- Holds the heel of a weak hand in a therapy glove and must open wide, since the hand may be clenched.
- Datum: centre of the back of the wrist on the panel's outer face; X forward, Y to the thumb, Z outward.
- Back panel: sides at Y = 48 (closing rearward by 3°) and Y = −39.5 (closing by 15°), with a surface that takes hook tape. Its front edge lies at about X = 37. The heel of the palm lies about 45 mm below the datum.
- Thumb cloth starts at about X = −22; the little finger's knuckle lies at about X = 53. The palm ahead of its heel stays free.
- An air distributor with hand valves ends at Y = −19 on the back of the wrist; fingers must reach the valves.
- A 30 mm strap runs round the outside. It is centred on X = −59 at the thumb's side and slants forward to the little finger's side, where it is sewn on. It pulls with 30 N.
- A 34 × 12 mm hook patch, centred at X = −47 and 19 mm below the datum, closes it on the thumb's side.
- Quantity: 20,000 a year.

A clenched hand can't be pushed through a tube, so the cuff is a single wrap: sewn to the panel on the little finger's side, open on the thumb's. It is 2 mm neoprene, die-cut flat and laid round the heel of the hand with 21 mm bends.

The front edge is swept to suit the hand. On the little finger's side it runs out to X = 47, short of the knuckle. The seam for the strap's pull is long, but it ends with the panel at about X = 37: the last 10 mm of the cuff are not sewn and carry none of the pull. Over the palm it falls back to X = 4, and behind the thumb to X = −27, clear of the thumb's cloth.

The thumb-side flap ends 12 mm below the back of the wrist, 1 mm beyond the hook patch. Above the little finger's seam the edge leans in by 28° beside the valves and leaves them open from above.

CAD program (build123d, mm):

```python
"""Cuff, drawn in the hand's frame: the brief's datum lies at (-20, 0, -1.5) here, and its X dips forward by 8 degrees, toward the palm."""

import math
from collections import namedtuple
from build123d import *

FINGER_T = 1.5
FABRIC_T = 2
WRIST_X = -20
WRIST_ANGLE = 8
Side = namedtuple("Side", "y flare hand_r wrist_r")  # of the panel: where it stands, how it widens forward, and how round its edge is
SIDES = {1: Side(48, 3, 10, 13), -1: Side(39.5, 15, 7, 16)}  # toward the thumb, and toward the little finger
CUFF_DEPTH, CUFF_ROLL, CUFF_R, CUFF_REAR = 47, 10, 21, -70  # it is deeper on the thumb's side
CUFF_CORNER, CUFF_HEEL, CUFF_PALM, CUFF_THUMB = (47, 3), (31, -18), (4, -16), -27  # front edge: (x, z) at knuckle and heel, (x, y) on the palm, behind the thumb
SKIRT_Z, SKIRT_RISE, SKIRT_LEAN = -12, 11, 28  # beyond its seam it leans in beside the valves: the fold's height at the rear edge, its slope, and the lean
SKIRT_EDGE = [(CUFF_REAR, -2, 5), (-44, 12, 25), (-14, 12, 25), (12, -3, 30)]  # (x, z, corner radius)
TAPE_T = 1
HOOK_W = 12
HOOK_AT = (-47, -19)
FLAP_END = HOOK_AT[1] + HOOK_W / 2 + 1
STRAP_W = 30
STRAP_X = -59
BOX_X = -37
BOX_Y = 16
WRIST = Pos(WRIST_X, 0, -FINGER_T) * Rot(Y=WRIST_ANGLE)


def square_to(place):
    return Plane(place * Plane.YZ.location)


def half_width(sign, x):
    return SIDES[sign].y + x * math.tan(math.radians(SIDES[sign].flare))


Bend = namedtuple("Bend", "line angle radius")
Pattern = namedtuple("Pattern", "outline thickness wings base place")


def k_factor(bend, thickness):
    return 0.38 if bend.radius <= thickness else 0.43 if bend.radius <= 3 * thickness else 0.5


def allowance(bend, thickness):
    return math.radians(abs(bend.angle)) * (bend.radius + k_factor(bend, thickness) * thickness)


def turned(bend, thickness, share=1.0):
    """Where the flat comes to lie, that share of the way round a bend."""
    centre = bend.radius + thickness if bend.angle > 0 else -bend.radius
    turn = Pos(0, 0, centre) * Rot(Y=-share * bend.angle) * Pos(-share * allowance(bend, thickness), 0, -centre)
    return bend.line * turn * bend.line.inverse()


def drape(place, heading, faces, thickness):
    """Lays cloth from a place on to one plane after another; faces: (plane, inside radius, negative to turn toward -Z).
    Gives the bends, and where the flat lies on each plane."""
    bends, places, way = [], [place], Vector(heading)
    for plane, radius in faces:
        goal = Plane(places[-1].inverse() * plane.location)
        centre = radius + thickness if radius > 0 else radius
        slope = Vector(goal.z_dir.X, goal.z_dir.Y)
        start = slope * ((centre * (1 - goal.z_dir.Z) + goal.origin.dot(goal.z_dir)) / slope.length ** 2)
        way = slope.normalized() * math.copysign(1, slope.dot(way))
        sense = math.copysign(1, radius)
        angle = math.degrees(math.atan2(-sense * goal.z_dir.dot(way), goal.z_dir.Z)) % 360
        bends.append(Bend(Plane(start, way, (0, 0, 1)).location, sense * angle, abs(radius)))
        places.append(places[-1] * turned(bends[-1], thickness))
    return bends, places


def flat(place, spot, radius=0):
    """A spot on the hand as a corner in the flat."""
    point = (place.inverse() * spot).position
    return point.X, point.Y, radius


def blank(outline):
    with BuildSketch() as sketch:
        with BuildLine():
            Polyline(*[corner[:2] for corner in outline], close=True)
        make_face()
        for x, y, radius in outline:
            if radius:
                fillet(sketch.vertices().sort_by_distance((x, y, 0))[0], radius)
    return sketch.sketch


def span(sheet, bend, x):
    """From where to where a blank reaches along a bend, x beyond the bend's start."""
    cut = sheet.intersect(bend.line * Edge.make_line((x, -1000), (x, 1000)))
    ends = [(bend.line.inverse() * Pos(vertex)).position.Y for vertex in cut.vertices()]
    return min(ends), max(ends)


def laid(sheet, thickness, wings):
    """The flat and the rolled stretches of a blank, each in its place."""
    stretches = []
    for bend, *further in filter(None, wings):
        width = allowance(bend, thickness)
        sections = []
        for share in [k / 10 for k in range(11)]:
            low, high = span(sheet, bend, share * width)
            corners = [(share * width, y, z) for y, z in ((low, 0), (high, 0), (high, thickness), (low, thickness))]
            sections.append(turned(bend, thickness, share) * bend.line * Wire.make_polygon(corners))
        rest = split(sheet, square_to(bend.line).offset(width), mode=Mode.PRIVATE)
        sheet = split(sheet, square_to(bend.line), Keep.BOTTOM, mode=Mode.PRIVATE)
        stretches += [Solid.make_loft(sections)] + [turned(bend, thickness) * s for s in laid(rest, thickness, [further])]
    return [Solid.extrude(sheet.face(), (0, 0, thickness))] + stretches


def side(sign, out=0.0):
    """The panel's thumb side (1) or little-finger side (-1), facing outward; X runs forward along it."""
    return Plane(WRIST * Pos(0, sign * SIDES[sign].y) * Rot(Z=sign * SIDES[sign].flare) * Rot(X=-sign * 90)).offset(out)


def palm(out=0.0):
    return Plane(WRIST * Pos(0, 0, FABRIC_T - CUFF_DEPTH) * Rot(X=180 - CUFF_ROLL)).offset(out)


def skirt(out=0.0):
    return Plane(side(-1).location * Pos(CUFF_REAR, SKIRT_Z) * Rot(Z=SKIRT_RISE) * Rot(X=-SKIRT_LEAN)).offset(out)


def on_side(sign, x, z):
    """A spot on the side of the hand, by its place along and above the back of the wrist."""
    return WRIST * Pos(x, sign * half_width(sign, x), z)


def round_wrist(out, thickness):
    """Cloth that lies so far outside the cuff's inner face: its bends to both sides, and where it lies on the little-finger side and the thumb side."""
    across = palm(out).location
    ulnar, (_, wall, _) = drape(across, (0, 1), [(side(-1, out), -CUFF_R - out), (skirt(out), -SIDES[-1].wrist_r - out)], thickness)
    radial, (_, flap) = drape(across, (0, -1), [(side(1, TAPE_T + out), -CUFF_R - out)], thickness)
    return ulnar, radial, wall, flap


def cuff_front(wall, flap):
    return [flat(wall, on_side(-1, *CUFF_CORNER)), flat(wall, on_side(-1, *CUFF_HEEL), 60), (CUFF_PALM[0], -CUFF_PALM[1], 60),
            (CUFF_THUMB, CUFF_R - SIDES[1].y, 40), flat(flap, on_side(1, CUFF_THUMB, FLAP_END))]


def cuff_pattern():
    ulnar, radial, wall, flap = round_wrist(0, FABRIC_T)
    outline = [
        *cuff_front(wall, flap),
        flat(flap, on_side(1, STRAP_X - STRAP_W / 2, FLAP_END), 6),
        (CUFF_REAR + FABRIC_T, 0, 100),
        *[flat(wall, on_side(-1, x, z), radius) for x, z, radius in SKIRT_EDGE],
    ]
    return Pattern(outline[::-1], FABRIC_T, [ulnar, radial], (BOX_X, -BOX_Y), palm().location)


pattern = cuff_pattern()

base, *stretches = laid(blank(pattern.outline), pattern.thickness, pattern.wings)
with BuildPart() as part:
    with Locations(pattern.place):
        add(base.fuse(*stretches, glue=True, tol=1e-4) if stretches else base)

result = part.part
```
